Design the holder for an optical read head on a measuring machine's slide. Use the guide face as zero height, and the slide's end face as zero length.

The scale lies on the guide and is 2 mm thick. The head is 36 × 14 × 14 mm and weighs 20 g. It must float 1 mm above the scale, so its top is at 17 mm. Its middle lies 22 mm back from the end face, under the slide, and its top has two M3 threads 18 mm apart along the travel. The slide's underside is at least 26 mm above the guide face. The end face has two M3 threads, at heights of 35 and 44 mm.

The gap must be adjustable by about a millimetre either way. The slide brakes at up to 1.6 m/s² along the scale, and the head resolves 0.2 µm, so it mustn't sway by that much. Three per machine, 120 a year.

The head hangs under one face and the threads are in another at right angles, so an L of folded sheet does it. I take 2 mm stainless 304, laser-cut and bent once with a 3 mm inner radius. It needs no coating that could build up under the head.

The arm lies on the head's top at 17 mm and reaches 39 mm back, with two 3.4 mm holes. The leg stands against the end face up to 50 mm. Its two holes are slots with 2 mm of travel in height, which gives the gap ±1 mm.

Sway comes mainly from the leg bending. Braking puts 0.02 × 1.6 = 0.032 N on the head, 25 mm below the lower screw. With a 16 mm wide leg that gives 0.032 × 25³ / (3 × 193,000 × 10.7) = 0.08 µm at the head's middle. But the bracket's arm weighs another 10 g, which is 0.017 N at 17 mm below the screw, and the head reads at its underside, 15 mm below the arm. With both loads the leg's lower end moves 0.06 µm, its tilt adds 0.08 µm at the underside, and the arm's own bending 0.02 µm. That makes about 0.16 µm, still under the head's step, but with little to spare.

CAD program (CadQuery, mm):

```python
"""Read head bracket. Its slots set the gap to the scale."""

import cadquery as cq

SCALE_T = 2
READ_HEAD = (36, 14, 14)
READ_GAP = 1
SHEET = 2
BEND_R = 3
CLEAR = {3: 3.4, 4: 4.5, 5: 5.5, 6: 6.6, 8: 9, 10: 11, 12: 13.5}
BOTH = (-1, 1)

READER_TOP, READER_X = SCALE_T + READ_GAP + READ_HEAD[2], -22
READER_SCREWS = [(0, z) for z in (35, 44)]
READ_HEAD_SCREWS = [(READER_X + s * 9, 0) for s in BOTH]

part = (
    cq.Workplane("XZ")
    .moveTo(READER_X - 17, READER_TOP)
    .lineTo(-BEND_R, READER_TOP)
    .tangentArcPoint((BEND_R + SHEET, BEND_R + SHEET))
    .lineTo(SHEET, 50)
    .lineTo(0, 50)
    .lineTo(0, READER_TOP + SHEET + BEND_R)
    .tangentArcPoint((-BEND_R, -BEND_R))
    .lineTo(READER_X - 17, READER_TOP + SHEET)
    .close()
    .extrude(16 / 2, both=True)
)

holes = (
    cq.Workplane("XY", origin=(0, 0, READER_TOP))
    .pushPoints(READ_HEAD_SCREWS)
    .circle(CLEAR[3] / 2)
    .extrude(SHEET)
)

# Slots along z
slots = (
    cq.Workplane("YZ")
    .pushPoints(READER_SCREWS)
    .slot2D(CLEAR[3] + 2, CLEAR[3], 90)
    .extrude(SHEET)
)

result = part.cut(holes).cut(slots)
```
